Two jaws of a pneumatic gripper must move equally in opposite directions. Each has a rack, and this idle gear lies between them.

- Racks: module 2, 20° pressure angle, 16 mm wide, cut without backlash. Their pitch lines lie 20 mm either side of the gear's axis.
- The gear turns on a drawn-cup needle bearing, 18 mm outside and 16 mm long, which gets its final roundness from the bore.
- Thrust washers, 26 mm across, lie on both sides, 16.3 mm apart.
- Normally it idles. With one jaw blocked a tooth carries 1,696 N, or 2,262 N at 8 bar.
- Travel 430° back and forth, rack speed 215 mm/s, greased.
- Backlash may shift the jaws' common centre by 0.1 mm at most.
- 200 a year.

Pitch lines 20 mm from the axis and module 2 give 20 teeth. The full 16 mm width is used, which leaves the 0.3 mm of end play between the washers.

The worst tooth load is 2,262 N: 2,262 / (16 × 2 × 0.32) = 221 MPa at the root. Over 430° every tooth comes into mesh, loaded to and fro. So the gear is 16MnCr5, hobbed and case hardened: hard flanks over a tough core.

All the backlash is cut into the gear, 0.15 mm at the pitch circle. With two racks that moves the common centre by ±0.075 mm, inside the limit, and still leaves room for small errors in the racks' position.

The bore is ground after hardening to 17.98 mm, because the thin cup takes its shape from it. Between bore and tooth roots stands 8.5 mm of steel. Half-millimetre chamfers at both ends of the bore lead the bearing in.

CAD program (build123d, mm):

```python
"""Pinion."""

from math import acos, cos, degrees, pi, radians, sin, tan
from build123d import *

UP = (0, 0, 1)
LEAD_IN = 0.3


def both(size):
    return (-size, size)


def polar(radius, angle):
    return (radius * cos(radians(angle)), radius * sin(radians(angle)))


MODULE, TEETH, PRESSURE_ANGLE, FACE_W, BACKLASH = 2, 20, 20, 16, 0.15
PITCH_R = MODULE * TEETH / 2
NEEDLE_D = 18
NEEDLE_SEAT_D = NEEDLE_D - 0.02


def barrel(d, z0, z1, start=LEAD_IN, end=LEAD_IN):
    """One diameter from z0 to z1, with a chamfer at either end; a negative chamfer opens a bore."""
    return [*([(d - 2 * start, z0)] if start else []), (d, z0 + abs(start)), (d, z1 - abs(end)), *([(d - 2 * end, z1)] if end else [])]


PINION_OUTSIDE, PINION_INSIDE = barrel(2 * (PITCH_R + MODULE), 0, FACE_W, 0.5, 0.5), barrel(NEEDLE_SEAT_D, 0, FACE_W, -0.5, -0.5)


def outline(corners, plane=Plane.XY):
    """A sketch through corners (x, y), each rounded by its third number."""
    with BuildSketch(plane) as sketch:
        with BuildLine():
            Polyline([c[:2] for c in corners], close=True)
        make_face()
        for corner in corners:
            if len(corner) > 2 and corner[2]:
                fillet(sketch.vertices().sort_by_distance((*corner[:2], 0))[0], corner[2])
    return sketch.sketch


def turned(outside, inside=()):
    """Revolves a profile about z."""
    inside = inside or [(0, outside[0][1]), (0, outside[-1][1])]
    revolve(outline([(d / 2, z) for d, z in [*outside, *reversed(inside)]], Plane.XZ), Axis.Z)


base_r, root_r, tip_r = PITCH_R * cos(radians(PRESSURE_ANGLE)), PITCH_R - 1.25 * MODULE, PITCH_R + MODULE + 0.5

def involute(r):
    return tan(acos(base_r / r)) - acos(base_r / r)

def flank(r, side):
    half_gap = (pi * MODULE / 2 + BACKLASH) / (2 * PITCH_R) - involute(PITCH_R) + involute(max(r, base_r))
    return polar(r, side * degrees(half_gap))

radii = [base_r + (tip_r - base_r) * (k / 6) ** 2 for k in range(7)]
with BuildSketch() as gap:
    with BuildLine():
        for side in both(1):
            Spline([flank(r, side) for r in radii])
            Line(flank(root_r, side), flank(base_r, side))
        ThreePointArc(flank(root_r, -1), (root_r, 0), flank(root_r, 1))
        Line(flank(tip_r, -1), flank(tip_r, 1))
    make_face()
with BuildPart() as pinion:
    turned(PINION_OUTSIDE, PINION_INSIDE)
    with BuildSketch():
        with PolarLocations(0, TEETH, 180 / TEETH):
            add(gap.sketch)
    extrude(amount=FACE_W, dir=UP, mode=Mode.SUBTRACT)

result = pinion.part
```
